Background: a tap changer's insulating board hangs in oil under a transformer's steel cover, on four posts.

- The board's upper face must be 106 mm below the cover's underside. The cover must not be pierced.
- The board is 10 mm thick. It is fixed from below with M8 × 25 bolts on 2 mm spring washers, and has to come off for repair.
- The posts stand on a rectangle of 80 × 703 mm.
- Moving the tap changer against its stop pushes the board sideways with up to 150 N. Assume one post takes it all.
- A toothed wheel just above the board passes 15 mm from one post's axis.
- Mineral oil, up to 100 °C.
- Supply 1,600 a year.

Each post is a 16 mm bar of S235, 106 mm long, welded at its top to the cover. It stays 7 mm clear of the toothed wheel. A side push of 150 N bends its root with 150 × 106 / 402 = 40 MPa.

The lower end is tapped M8, so the board comes off with four bolts. Past the washer and board, 13 mm of each bolt enters the post. The thread is 20 mm deep and the drilled hole 24 mm, so the bolt tightens before it runs out of thread. Around the thread 4 mm of wall remains.

Facing both ends sets the length, and with it the board's level. A 0.5 mm chamfer clears burrs from the seat and leads the bolt in. The blank is sawn from bar, then faced, drilled and tapped on the lathe. The thread is masked from the cover's paint.

CAD program (CadQuery, mm):

```python
"""Board post."""

import cadquery as cq

PITCH = {5: 0.8, 6: 1, 8: 1.25, 10: 1.5, 12: 1.75}
CHAMFER, DRILL_POINT = 0.5, 0.3  # a drill's point, as a share of its diameter
BASE_H = 90
FOOT_H = 42
FLOOR_T = 4
PAN_H = 66
FLOOR_Z = BASE_H + FOOT_H
PAN_Z = FLOOR_Z + FLOOR_T
WALL_Z = PAN_Z + PAN_H
WALL_H = 780
RIM_Z = WALL_Z + WALL_H
RIM_T = 8
GASKET_GAP = 6
COVER_Z = RIM_Z + RIM_T + GASKET_GAP
BOARD_Z = 890
BOARD_POST_D, BOARD_BOLT, BOARD_TAP_L, BOARD_DRILL_L = 16, 8, 20, 24


def make_board_post():
    r, core, top = BOARD_BOLT / 2, round(BOARD_BOLT - PITCH[BOARD_BOLT], 1), COVER_Z - BOARD_Z
    hole = [(0, BOARD_DRILL_L + DRILL_POINT * core), (core / 2, BOARD_DRILL_L), (core / 2, BOARD_TAP_L), (r, BOARD_TAP_L), (r, 0)]
    return (
        cq.Workplane("XZ")
        .polyline([*hole, (BOARD_POST_D / 2, 0), (BOARD_POST_D / 2, top), (0, top)])
        .close()
        .revolve(360, (0, 0, 0), (0, 1, 0))
        .faces("<Z")
        .edges()
        .chamfer(CHAMFER)
    )


result = make_board_post()
```
